- Job: close eight screw-access holes in the top of a balancer's hollow jib arm, so that dirt and dropped screws stay out. It comes off when the screws below are checked.
- Datum: the column's axis on the arm's top face; x runs along the arm.
- Holes to cover: Ø25 at x = ±64 and ±96, y = ±22.
- The arm's top is flat to y = ±35, then rounds off with a 35 mm radius.
- Two M4 threads in the arm at x = ±30, y = 0.
- Neighbours on the same face: clamping cheeks from y = ±52 outwards, screw heads behind x = -126, a steel strip from x = 165.
- A moving rope passes 40 mm above the face.
- No load except a hand or a tool. Indoor workshop.
- 150 a year.

One plate over all eight holes needs two screws, where separate plugs would be eight loose pieces. The holes reach x = ±108.5 and y = ±34.5. A plate of 226 × 74 mm therefore overlaps them by 4.5 mm at the ends and 2.5 mm at the sides. Its edges pass the arm's flat by 2 mm, where the rounding has dropped less than 0.1 mm, so it still closes well enough against dirt.

It carries nothing, so 1.5 mm aluminium sheet is enough, laser-cut, with no bends. The 5 mm corners take off the sharp points. Two 4.5 mm holes match the M4 threads. Plate and low screw heads stay far below the rope, and 15 mm remains to each cheek, room for fingers to lift the lid off.

The model, in FreeCAD:

```python
"""Root lid."""

import FreeCAD as App
import Part
from FreeCAD import Vector

CLEAR = {3: 3.4, 4: 4.5, 5: 5.5, 6: 6.6, 8: 9, 10: 11, 12: 13.5, 16: 18, 20: 22}
ROOT_LID = (226, 74)
ROOT_LID_SCREW = 30
HATCH_T = 1.52
ROOT_LID_SCREWS = [(side * ROOT_LID_SCREW, 0) for side in (-1, 1)]

length, width = ROOT_LID
lid = Part.makeBox(length, width, HATCH_T, Vector(-length / 2, -width / 2, 0))
corners = [e for e in lid.Edges if e.BoundBox.ZLength > HATCH_T / 2]
lid = lid.makeFillet(5, corners)
for x, y in ROOT_LID_SCREWS:
    lid = lid.cut(Part.makeCylinder(CLEAR[4] / 2, HATCH_T + 2, Vector(x, y, -1)))

result = lid
Part.show(result)
```
